Under a small camera drone, two flat propeller guards must be tied together along the middle, and a video transmitter needs a floor to stand on.

Coordinates are from the drone's centre, x to the tail.
- The guards' undersides lie 5 mm above the ground. The part is fixed against them from below.
- M3 button-head screws (heads 1.65 mm high) go up through part and guards into posts at (0, ±36.5) and (67.5, ±16).
- M2 screws go up into nuts in the guards at (−57, ±13).
- Transmitter: 42 mm square, turned 45°, 27 g, 8 W of heat. M2 screws from below at (±18, 0) and (0, ±18).
- Propellers of 45 mm radius blow down round (±49, ±63); keep out of their streams.
- Screw heads must stay off the ground by at least 1 mm.
- Light; 300 a year.

Ground clearance sets the thickness. With a 3 mm plate, 5 − 3 − 1.65 leaves 0.35 mm under the screw heads. With 1.5 mm it is 1.85 mm. The load is small, since the plate holds 27 g and otherwise ties the guards in its own plane, so 1.5 mm phenolic laminate is enough. It is routed with its holes and windows in one set-up.

The outline is a spine 28 mm wide, with two arms out to the middle posts and a flared tail for the rear ones. All of it stays outside the 45 mm propeller circles.

A 28 mm square window under the transmitter lets air reach its base. The window is set square to the spine and the transmitter is turned 45°, so the four screws fall outside the window's sides with about 3 mm of laminate between. Four more windows, 17 mm wide, lighten the rest and leave 5.5 mm strips along the edges.

The part in CadQuery (millimetres):

```python
"""Bottom plate. The spine, which ties the two guards together. z = 0 is its underside, 3.5 mm above the ground."""

from math import acos, cos, radians, sin, tan
import cadquery as cq

BOTTOM_T = 1.5
INNER_Y = 36.5
TAIL_X, TAIL_Y = 67.5, 16  # rear standoffs
SEAT_R = 4.5  # the guard's land round a standoff
EAR_X, EAR_Y = -57, 13  # front screws of the bottom plate
SPINE_Y = 14  # half width of the bottom plate
M2_HOLE = 2.2
M3_HOLE = 3.2
VTX_HOLES = 25.5
SIDES = (-1, 1)
BAY_POSTS = [(0, s * INNER_Y) for s in SIDES] + [(TAIL_X, s * TAIL_Y) for s in SIDES]
EARS = [(EAR_X, s * EAR_Y) for s in SIDES]


def polar(r, angle):
    return r * cos(radians(angle)), r * sin(radians(angle))


VTX_SCREWS = [polar(VTX_HOLES / 2 / cos(radians(45)), a) for a in range(0, 360, 90)]


def rounded(corners):
    """A closed outline from corners (x, y, radius)."""
    points = [cq.Vector(x, y) for x, y, _ in corners]
    turns = []
    for k, (_, _, r) in enumerate(corners):
        p = points[k]
        a, b = (points[k - 1] - p).normalized(), (points[(k + 1) % len(points)] - p).normalized()
        half = acos(a.dot(b)) / 2
        turns.append((p + a * (r / tan(half)), p + (a + b).normalized() * (r / sin(half) - r), p + b * (r / tan(half))))
    outline = cq.Workplane("XY").moveTo(turns[-1][-1].x, turns[-1][-1].y)
    for start, middle, end in turns:
        outline = outline.lineTo(start.x, start.y).threePointArc((middle.x, middle.y), (end.x, end.y))
    return outline.close()


def flipped(corners, sx=1, sy=1):
    return [(sx * c[0], sy * c[1], *c[2:]) for c in corners]


def both_sides(half):
    return half + flipped(half, sy=-1)[::-1]


def span(x, y, r):
    """A rounded rectangular block between two x and two y, as thick as the plate."""
    return (
        cq.Workplane("XY")
        .center((x[0] + x[1]) / 2, (y[0] + y[1]) / 2)
        .rect(x[1] - x[0], y[1] - y[0])
        .extrude(BOTTOM_T)
        .edges("|Z")
        .fillet(r)
    )


arm = [(SEAT_R, INNER_Y + SEAT_R, 4), (7.5, 18, 18), (33, SPINE_Y, 30)]
half = [(EAR_X - SEAT_R, EAR_Y + SEAT_R, 4), (-54, EAR_Y + SEAT_R, 4), (-50, SPINE_Y, 4)] + flipped(arm, -1)[::-1] + arm + [(58, SPINE_Y, 15), (TAIL_X + SEAT_R, 23, 4)]

plate = rounded(both_sides(half)).extrude(BOTTOM_T)
plate = plate.cut(span((-14, 14), (-14, 14), 7))  # cools the video unit
for window in ((-57, -49), (-43, -23), (23, 43), (47, 67)):
    plate = plate.cut(span(window, (-8.5, 8.5), 3))

plate = plate.faces(">Z").workplane(origin=(0, 0, 0)).pushPoints(BAY_POSTS).hole(M3_HOLE)
plate = plate.faces(">Z").workplane(origin=(0, 0, 0)).pushPoints(VTX_SCREWS + EARS).hole(M2_HOLE)

result = plate
```
